- Five of these carry the deck of a loose platform with a robot on it; 6,000 are needed a year.
- Datum: the robot's vertical axis, x forward.
- Deck: two plates on top, from x = -1,500 to -520 and from -520 to 860. They are joined to every beam.
- Spacing: 533.5 mm from beam to beam.
- Cross ribs meet each beam's side at x = ±150.
- Height: at most 115 mm between floor and deck.
- Supply cables up to 28 mm thick run lengthwise between the beams and leave at the rear.
- Worst load: 9 kN at mid-length, if an uneven floor touches only the two ends.
- Dry or splashed hall floors.

A standard channel, 100 x 50 x 6 mm, needs only a saw cut. A folded section would add bending for the same shape, and a closed tube would cost more steel.

One length of 2,360 mm runs under both deck plates, so it bridges their joint. The upper flange gives a 50 mm land for the deck's welds and the lower one stands on the floor. The web's flat back and its open side both take a rib.

For the uneven floor, the moment is 9 x 2.36 / 4 = 5.3 kN m. The section modulus is about 33,400 mm³, which gives 159 MPa; S235 yields at 235 MPa. The height of 100 mm stays within the room and leaves the cables ample space between neighbours.

The model, in CadQuery:

```python
"""Beam. z runs along it from mid-length, which lies at x = -320 on the platform; x runs up from mid-height, and y from the web's back toward the flanges' edges."""

import cadquery as cq

DECK_FRONT = 860
DECK_REAR = -1500
BEAM_H = 100
BEAM_W = 50
BEAM_T = 6

half = [(BEAM_H / 2, 0), (BEAM_H / 2, BEAM_W), (BEAM_H / 2 - BEAM_T, BEAM_W), (BEAM_H / 2 - BEAM_T, BEAM_T)]
beam = (
    cq.Workplane("XY")
    .polyline(half + [(-u, v) for u, v in half[::-1]])
    .close()
    .extrude((DECK_FRONT - DECK_REAR) / 2, both=True)
)

result = beam
```
